This is the crossbar of the press's moving carriage. It hangs on two springs and carries the jack. Datum: the bar's centre and its top face.

A jack plate, 184 x 140 x 6, lies on top. A round nose 30 across comes up through the centre, flush with the top, and passes the 196 kN straight from the plate to the work. That leaves the bar with the springs and the weight: each spring pulls up to 585 N upward on an M6 eye bolt, 193 from the centre. The bolt's shank reaches 13 below the top face and takes a washer and nut, which must be reachable with a socket. At each end sits a U-shaped guide 40 high, its top level with the bar's; the guides' backs are 487 apart. Plate, nose and guides are welded on. We build 1,500 a year.

With the pressing force kept out of it, the bar needs only modest bending strength and flat faces to weld to. Square tube in S235, 45 x 45 x 3, gives both. It is sawn to 487 to fit between the guides and powder-coated after welding.

The weakest place is the middle, where the nose hole takes most of the top and bottom walls: 585 N × 193 mm over about 2,700 mm³ is 42 MPa.

The nose hole is 30.1, a close fit for a 30 mm bar before welding. At 193 either side the top wall is tapped M6. Three millimetres of thread is short, so the washer and nut inside carry the spring. An 18 mm hole in the bottom wall under each bolt lets nut, washer and socket in.

The model, in CadQuery:

```python
"""Carriage bar, top up. The origin is in the middle of the tube, 22.5 below the top face."""

import cadquery as cq

BAR, BAR_WALL, BAR_CORNER, BAR_L = 45, 3, 5, 487
NOSE_HOLE = 30.1
SPRING_X = 193
NUT_ACCESS = 18

bore = (
    cq.Workplane("XY")
    .box(BAR_L, BAR - 2 * BAR_WALL, BAR - 2 * BAR_WALL)
    .edges("|X")
    .fillet(BAR_CORNER - BAR_WALL)
)
bar = cq.Workplane("XY").box(BAR_L, BAR, BAR).edges("|X").fillet(BAR_CORNER).cut(bore)

nose_hole = cq.Workplane("XY").circle(NOSE_HOLE / 2).extrude(BAR, both=True)
spring_points = cq.Workplane("XY").pushPoints([(-SPRING_X, 0), (SPRING_X, 0)])
spring_holes = spring_points.circle(3).extrude(BAR)  # M6
nut_access = spring_points.circle(NUT_ACCESS / 2).extrude(-BAR)

result = bar.cut(nose_hole).cut(spring_holes).cut(nut_access)
```
